A turning screw, Tr12 x 3 right hand, must push and pull a hollow rod through this nut. Thrust is 750 N at 7 mm/s, for 2 minutes in 20, and 2,500 N in a jam. The screw tries to turn the nut with 1.1 N m, or 3.6 N m jammed.

Datum is the nut's rear face. A plastic guide holds the nut against turning: it has a pocket 3 mm deep, a 19.2 mm hexagon with its corners rounded to 21.7 mm. In front of the pocket is a 2 mm web, open to 17.3 mm. The rod's end face lies 5 mm in front of the datum and has an M17 x 1 internal thread, 14 mm deep; nut and rod clamp the web between them. At full stroke the screw's thread ends 21 mm in front of the datum.

Greased, inside a sealed tube. We need 30,000 a year.

Phosphor bronze runs well on a steel screw, and hexagon bar of 19 mm across flats fits the guide's pocket as it comes. Only turning and threading remain. The corners are turned to 21.4 mm to enter the rounded pocket.

The nut is 17 mm long, 4 mm short of the screw's last thread at full stroke. That gives 5.7 turns, and a flank pressure of 750 / (5.7 x π x 10.5 x 1.5) = 2.7 MPa, which greased bronze bears at this duty.

The first 3 mm stay hexagonal as a flange. In front of it a 15.6 mm relief, 2 mm long, passes through the guide's web, so the M17 thread starts right at the rod's face and the joint pulls tight on the web. The relief leaves 1.55 mm of wall over the thread's 12.5 mm root: 2,500 / 68 = 37 MPa in a jam.

CAD program (CadQuery, mm):

```python
"""Drive nut. Its Tr12 x 3 thread is drawn plain"""

import math

import cadquery as cq

ROD_THREAD = 17
RELIEF_D = 15.6
RELIEF_L = 2
THREAD_CHAMFER = 0.8
SCREW_D = 12
NUT_L, NUT_AF, NUT_FLANGE_T, NUT_FLANGE_D, NUT_CHAMFER = 17, 19, 3, 21.4, 0.3


def turned(*points):
    """A half section through (radius, z), revolved about Z."""
    return cq.Workplane("XZ").polyline(points).close().revolve(360, (0, 0, 0), (0, 1, 0))


thread, bore, neck = ROD_THREAD / 2, SCREW_D / 2, -NUT_FLANGE_T - RELIEF_L
hexagon = cq.Workplane("XY").polygon(6, NUT_AF / math.cos(math.pi / 6)).extrude(-NUT_L)
nut = turned(
    (bore + NUT_CHAMFER, 0),
    (NUT_FLANGE_D / 2, 0),
    (NUT_FLANGE_D / 2, -NUT_FLANGE_T),
    (RELIEF_D / 2, -NUT_FLANGE_T),
    (RELIEF_D / 2, neck),
    (thread, neck),
    (thread, THREAD_CHAMFER - NUT_L),
    (thread - THREAD_CHAMFER, -NUT_L),
    (bore + NUT_CHAMFER, -NUT_L),
    (bore, NUT_CHAMFER - NUT_L),
    (bore, -NUT_CHAMFER),
).intersect(hexagon)

result = nut
```
